- One of two wire blocks under the board of a network jack; 4 million a year.
- It holds four metal blades at 3.81 pitch, each 0.4 thick, 2.9 wide and 12.6 long, set along the row. Barbs 3.26 across, 1.2 below the board, must bite. The blades go in from the board's side.
- Each blade's slit is open from 12.6 up to 6.5 below the board; the wire should stop about 3.5 from the slit's root.
- Wires: 22 to 26 AWG, insulation about 1 mm, from twisted pairs. They are laid in by hand, must stay put until punched, and are then driven and trimmed by a 110 tool.
- A dust cap may be clipped on later.
- Room: 3.0 from the row's centre to the housing wall, 16.8 along the row, 18 below the board.
- V-0, -10 to 60 °C.

The tool's blows ask for a tough plastic, so the seat is moulded in PC V0. The mould parts along the row's middle plane, and one slide draws the four pocket cores out of the base.

Each pocket is 3.0 long with V-shaped ends that centre the blade, and the barbs bite 0.14 at each end. It is 12.8 deep, 0.2 more than the blade.

Five towers form four wire slots. A slot is 1.0 wide at its mouth and narrows to 0.7, which grips the insulation before and after punching. Its floor, 9.6 below the board, stops the wire at the right place in the slit. The second and fourth towers rise 1.6 above the others to a rounded point, which parts the two wires of a pair.

A ledge stands out 0.8 on each side below the slots, for trimming. Four pips, 0.45 high on the tall towers, hold a dust cap. The middle tower has a shallow flute on each side.

The part in CadQuery (millimetres):

```python
"""IDC seat."""

import cadquery as cq

draft_angle = 0.5
gap = 0.1
idc_pitch = 3.81
row_l = 16.2
idc_y = [(i - 1.5) * idc_pitch for i in range(4)]
base_w, tower_w, ledge_w, wire_slot = 5.6, 3.8, 5.4, 1
pinch_w, pinch_d = 0.7, 12.2  # each slot narrows to grip the insulation
base_d, neck_d, ledge_d, band_d, floor_d, tower_d, peak_d = 4.1, 6.3, 7, 8.2, 9.6, 13.8, 15.4
pip_r, pip_h, pip_d, flute_w, flute_depth, flute_d = 1.2, 0.45, 11.1, 1.6, 0.5, 10.2
pocket_w, pocket_l, pocket_d = 1.8, 3, 12.8


def symmetric(workplane, *half):
    """An outline from its right half."""
    return workplane.polyline([*half, *[(-x, y) for x, y in reversed(half)]]).close()


def blade_pocket(y):
    """A pocket whose V ends centre the blade."""
    flank = pocket_l / 2 - (pocket_w / 2 - 0.3)
    return symmetric(
        cq.Workplane("XY", origin=(0, y, 0)),
        (0.3, -pocket_l / 2), (pocket_w / 2, -flank), (pocket_w / 2, flank), (0.3, pocket_l / 2),
    ).extrude(-pocket_d, taper=draft_angle)


peak_w = idc_pitch - wire_slot
seat = symmetric(
    cq.Workplane("XZ", origin=(0, row_l / 2, 0)),
    (base_w / 2, 0), (base_w / 2, -base_d), (tower_w / 2, -neck_d), (ledge_w / 2, -ledge_d), (ledge_w / 2, -band_d),
    (tower_w / 2, -band_d), (tower_w / 2, -tower_d), (tower_w / 2 - 0.6, -peak_d),
).extrude(row_l)

# Five towers: the two tall ones split the pairs
towers = (
    cq.Workplane("XY")
    .box(2 * base_w, row_l, tower_d, centered=(True, True, False))
    .translate((0, 0, -tower_d))
)
for y in idc_y:
    slot = symmetric(
        cq.Workplane("YZ", origin=(-base_w, y, 0)),
        (wire_slot / 2, -tower_d), (pinch_w / 2, -pinch_d), (pinch_w / 2, -floor_d),
    ).extrude(2 * base_w)
    towers = towers.cut(slot)
towers = (
    towers.edges("|X").edges("<Z")
    .filter(lambda e: abs(abs(e.Center().y) - idc_pitch) > peak_w / 2 + gap)
    .fillet(0.5)
)
peaks = (
    cq.Workplane("YZ")
    .pushPoints([(-idc_pitch, -tower_d), (idc_pitch, -tower_d)])
    .ellipse(peak_w / 2, peak_d - tower_d)
    .extrude(base_w, both=True)
)
seat = seat.intersect(towers.union(peaks))

# Pips for a dust cap, and the middle tower's flutes
pips = (
    cq.Workplane("XY")
    .pushPoints([(s * (tower_w / 2 + pip_h - pip_r), y, -pip_d) for s in (-1, 1) for y in (-idc_pitch, idc_pitch)])
    .sphere(pip_r, direct=cq.Vector(1, 0, 0))
)
flutes = (
    cq.Workplane("XY", origin=(0, 0, -flute_d))
    .pushPoints([(-tower_w / 2, 0), (tower_w / 2, 0)])
    .rect(2 * flute_depth, flute_w)
    .extrude(flute_d - tower_d)
)
seat = seat.union(pips).cut(flutes)
for y in idc_y:
    seat = seat.cut(blade_pocket(y))

result = seat
```
